- Ties the tops of a quadcopter's two sides together, so that an upside-down landing can't spread them. The pull is 75 N.
- Each side has an inner plate, 2 mm thick. The plates' far faces are 47.7 mm apart at the brace, closing aft by 5.3 degrees a side and toward the top by 6. Behind each there are 4 mm of free room.
- Each plate has a slot 25 mm long, cut square through it: 2.6 mm high for the front 21 mm, then narrowing to 1.8 mm at its rear end. A canopy tab 5.8 mm long slides back to the end of the higher part later on. From the tab's rear face to the slot's end there are 4.4 mm.
- It goes in by hand from above, with the sides already screwed on and the canopy off, and must not fall out once the canopy is home.
- 5,000 a year.

A slot 1.8 mm high calls for sheet, and pulling on a 1 mm ledge calls for steel. I cut a flat bar from 1.2 mm stainless 304 by laser; there is nothing to bend and no screw.

The slots run square through plates that lean, so a level bar finds only 1.8 x cos 6° - 2 x sin 6° = 1.58 mm. Sheet of 1.52 mm would have 0.06 mm to spare, less than its own tolerance, about 0.1 mm, and a bar from thick sheet would jam. Sheet of 1.2 mm has 0.38 mm to spare.

The bar is 3.5 mm wide: 75 N on 4.2 mm² is 18 MPa. The hooks pull 3.05 mm off its middle, which adds 75 x 3.05 / 2.45 mm³ = 93 MPa in bending. Together that is 111 MPa, which 304 bears easily. At each end a hook reaches 2.2 mm into the room behind the plate and stands 1.8 mm aft of the bar, so it catches about 1 mm of plate beyond the slot's end. The pull acts 1.3 mm from the bar's edge, which bends the hook at 75 x 1.3 / 0.97 mm³ = 101 MPa, well under yield.

The hooks bear 47.9 mm apart, which leaves 0.1 mm of play a side. The front corners of the ends are cut away at a slant, for swinging the bar in askew. Once home, it has the canopy's tab 0.15 mm ahead of it and can't come forward again.

The model, in CadQuery:

```python
"""Front brace."""

import math
import cadquery as cq

SIDE_X, TAPER, LEAN = 35.7, 5.3, 6.0
PLATE, GAP = 2, 4
CANOPY_TABS, CANOPY_TAB, CANOPY_TAB_Z, CANOPY_TAB_H = (-26, 44), 6, 72, 2
BRACE_SHEET = 1.2  # a level bar finds 1.58 mm in the slots of the leaning plates
BRACE_NECK = 3.5
BRACE_HOOK = (2.2, 1.8)
BRACE_PLAY = 0.1
BRACE_AFT, BRACE_Z = CANOPY_TAB / 2 + BRACE_NECK + 0.05, CANOPY_TAB_Z + (CANOPY_TAB_H - BRACE_SHEET) / 2


def both_sides(half):
    """The whole of an outline that is symmetric about x = 0."""
    return list(half) + [(-x, y) for x, y in reversed(half) if x]


def rise(run, degrees):
    return run * math.tan(math.radians(degrees))


def side_x(y, z, depth):
    """How far from the middle a side's layer lies."""
    return SIDE_X - rise(y, TAPER) - rise(z, LEAN) - depth * math.hypot(1, rise(1, TAPER), rise(1, LEAN))


def brace_span(y):
    """How far from the middle a brace's hooks bear."""
    return side_x(y + BRACE_AFT, BRACE_Z, PLATE + GAP) + BRACE_PLAY


y = CANOPY_TABS[0]

x, (reach, hook) = brace_span(y), BRACE_HOOK
result = (
    cq.Workplane("XY")
    .polyline(both_sides([(x, 0), (x, hook), (x + reach, hook), (x + reach, -0.8), (x + 0.2, -BRACE_NECK)]))
    .close()
    .extrude(BRACE_SHEET)
    .edges("|Z")
    .fillet(0.3)
)
```
